Four spacers join a helicopter's landing gear to the carrier above it, so the yearly need is 240. Each stands on a clamp whose top is 10 mm wide, with a 3.4 mm hole on the spacer's axis, and carries a strap 16 mm wide and 3 mm thick, with the same hole, whose underside lies 26 mm above the clamp. The clamp grips a tube of the landing gear, whose centre line runs 9.5 mm to one side of the spacer's axis. In flight at 2 g the brim-full tank hangs from them with about 75 N each, and a hard landing on one side presses with up to 300 N; dirt and spray reach them.

The 3.4 mm holes call for M3 screws, one from below and one from above. I make the spacer a round post, 26 mm long, with an M3 thread 8 mm deep in each end. The drilled holes go a little deeper but don't meet, so solid metal remains in the middle.

A diameter of 12 mm covers the clamp's width and stays inside the strap's. Five grooves, 2 mm wide and 1 mm deep, run round the post and leave a 10 mm core. Under 300 N, even the section with an M3 thread in it carries 300 / 71 = 4 MPa in plain compression. The tube pushes 9.5 mm off the axis, which adds at most 300 x 9.5 / 97 = 29 MPa of bending. That makes 33 MPa, and 6061-T6 yields at about 240, so strength decides nothing here.

6061 bar resists the wet and turns quickly: face, groove, chamfer and tap. Both ends are alike, so the post can't be fitted upside down.

CAD program (CadQuery, mm):

```python
"""Damper post."""

import cadquery as cq

PITCH = {3: 0.5, 4: 0.7, 5: 0.8, 6: 1.0, 8: 1.25}
LEAD_IN = 0.3
POST_D = 12
POST_H = 26


def tapped(body, size, end, depth):
    """A blind thread, drilled four pitches deeper."""
    body = body.faces(end).workplane().hole(size, depth)
    return body.faces(end).workplane().hole(round(size - PITCH[size], 1), depth + 4 * PITCH[size])


def ring(bore, outside, length):
    """A tube, bush or washer that stands on z = 0."""
    return cq.Workplane("XY").circle(outside / 2).circle(bore / 2).extrude(length)


def pillar(d, length, size, depth=9):
    """A round spacer, tapped at both ends."""
    piece = cq.Workplane("XY").circle(d / 2).extrude(length).faces("<Z or >Z").edges().chamfer(LEAD_IN)
    piece = tapped(piece, size, "<Z", depth)
    return tapped(piece, size, ">Z", depth)


post = pillar(POST_D, POST_H, 3, 8)
for z in range(4, POST_H - 4, 4):
    post = post.cut(ring(POST_D - 2, POST_D + 1, 2).translate((0, 0, z)))

result = post
```
